Three small ball screw drives in our machine need a soft stop at each end of their travel. That makes six a machine, 240 a year, all alike.

The stop surrounds the turning screw, 12 mm in diameter, and sits on a flat face of the drive's end block. Take that face and the screw's axis as datum.

- The face has a 14 mm bore for the screw. At the motor's end, screw heads leave a circle of 32 mm free. They stand 3 mm high, and the arriving part reaches over them.
- Travel must end with the moving part 6 mm from the face.
- At the motor's end a nut flange arrives, 40 × 28 mm. At the other end it is a block with a 22 mm bore in its middle.

The strongest drive has a 0.32 N m motor on a 2 mm lead. At three times rated torque and 90% efficiency it pushes with 3 × 0.9 × 0.32 × 2π / 0.002 = 2710 N. The fastest arrives at 400 mm/s. Expect grease from the screw, and 20 to 25 °C.

A flat ring of polyurethane fits round the screw and needs no fixings of its own, as its whole back can be bonded to the end block. Polyurethane stands the screw's grease. I cut it from 6 mm sheet, so the sheet's thickness sets the end of travel directly, and 240 a year need no mould.

The bore is 14 mm, like that of the face behind it, and stays 1 mm clear of the screw all round.

The outside has to suit both ends. The arriving block has a 22 mm hole, so only rubber beyond that diameter carries load there. At 28 mm the ring fills the nut flange's narrow side and still keeps 2 mm from the screw heads. Against the block it bears on π/4 × (28² − 22²) = 236 mm², which is 2710 / 236 = 11.5 MPa at the strongest drive's peak. How far the ring squeezes under that, and when hit at 400 mm/s, is still to be tested. At the motor's end it must stay under 6 − 3 = 3 mm, or the nut flange strikes the screw heads.

The model, in OpenSCAD:

```openscad
// Buffer ring.

$fn = 96;

bumper_d = 28;
d = 12;
gap = 6;
eps = 0.01;

outer = bumper_d;
inner = d + 2;
height = gap;

difference() {
    cylinder(d = outer, h = height);
    translate([0, 0, -eps])
        cylinder(d = inner, h = height + 2 * eps);
}
```
